- Holds the inner bearing of a drive shaft above the chassis of a travelling wash arch.
- Datum: the shaft's axis, level, 25 in diameter.
- Bearing: a flanged unit with two M12 bolts 99 apart, level with the axis. Its flange is 130 × 68 and needs a flat seat, square to the shaft.
- Chassis: a steel tube 40 square runs square to the shaft. Its top is 24 below the axis and its underside 64 below. The bearing's seat may lie up to 10 outside the tube's side face.
- Grommet: a rubber one for a chemical line sits in that side face, 75 along the tube from the shaft's axis and 44 below it. Its lip is 20 across and lies on the tube.
- Load: up to 250 N across the shaft, from the gearmotor's weight and reaction.
- Damp air inside a covered header.
- 120 pieces a year.

The bearing's seat and the tube's side are parallel and close together, so a flat plate joins them without a fold. I lap it on the tube's side and weld it there.

It is laser cut from 6 mm S235. At 132 wide and reaching 40 above the axis it backs the whole 130 × 68 flange. It ends 54 below the axis, which gives 30 of lap on the tube and leaves 10 of the tube's side free below for a weld.

A 36 mm hole clears the 25 shaft by 5.5 all round, and two 13 mm holes at 99 take the M12 bolts. Their play lets the bearing settle in line with the shaft before it is tightened. The load is small; the thickness gives the flange a stiff seat. The upper corners are rounded to 8, and the plate is tumbled and then powder coated with the chassis.

A plain rectangle would miss the grommet's room by 1: it reaches 66 along the tube, and the lip begins at 65. So both lower corners are cut off at 45°, 20 along each edge. That clears the lip by 3 and leaves 92 of the lower edge to weld. The cuts start level with the flange's lower edge, so it is still backed.

CAD program (FreeCAD, mm):

```python
"""Bearing stand, drawn lying flat: z is the shaft's axis, and y points up."""

import FreeCAD as App
import Part
from FreeCAD import Vector

SIDES = (-1, 1)  # left and right, or front and rear
CLEAR = {3: 3.2, 4: 4.5, 5: 5.5, 6: 6.6, 8: 9, 10: 11, 12: 13}  # ISO 273 clearance holes
PLATE = 6
SHAFT_PASS = 36
UNIT_PITCH = 99
PLATE_BELOW, PLATE_ABOVE = 60, 40  # from the shaft's axis; the stand ends 6 short of the lower one
CORNER_CUT = 20  # along each edge, clear of the grommet in the tube's side


def plate(width, length, thickness, corner, holes=(), middle=(0, 0)):
    """A flat plate on z = 0; holes are (x, y, diameter)."""
    x0, y0 = middle[0] - width / 2, middle[1] - length / 2
    part = Part.makeBox(width, length, thickness, Vector(x0, y0, 0))
    part = part.makeFillet(corner, [e for e in part.Edges if e.BoundBox.ZLength > thickness / 2])
    for x, y, d in holes:
        part = part.cut(Part.makeCylinder(d / 2, thickness, Vector(x, y, 0)))
    return part


UNIT_HOLES = [(0, SHAFT_PASS), *((s * UNIT_PITCH / 2, CLEAR[12]) for s in SIDES)]


def make_bearing_stand():
    part = plate(UNIT_PITCH + 33, PLATE_BELOW + PLATE_ABOVE - 6, PLATE, 8, [(x, 0, d) for x, d in UNIT_HOLES], (0, (PLATE_ABOVE - PLATE_BELOW) / 2 + 3))
    # a square on its point takes off each lower corner at 45 degrees
    for s in SIDES:
        x, y = s * (UNIT_PITCH + 33) / 2, 6 - PLATE_BELOW
        square = Part.makePolygon([
            Vector(x + CORNER_CUT, y, 0),
            Vector(x, y + CORNER_CUT, 0),
            Vector(x - CORNER_CUT, y, 0),
            Vector(x, y - CORNER_CUT, 0),
            Vector(x + CORNER_CUT, y, 0),
        ])
        part = part.cut(Part.Face(square).extrude(Vector(0, 0, PLATE)))
    return part


result = make_bearing_stand()
Part.show(result)
```
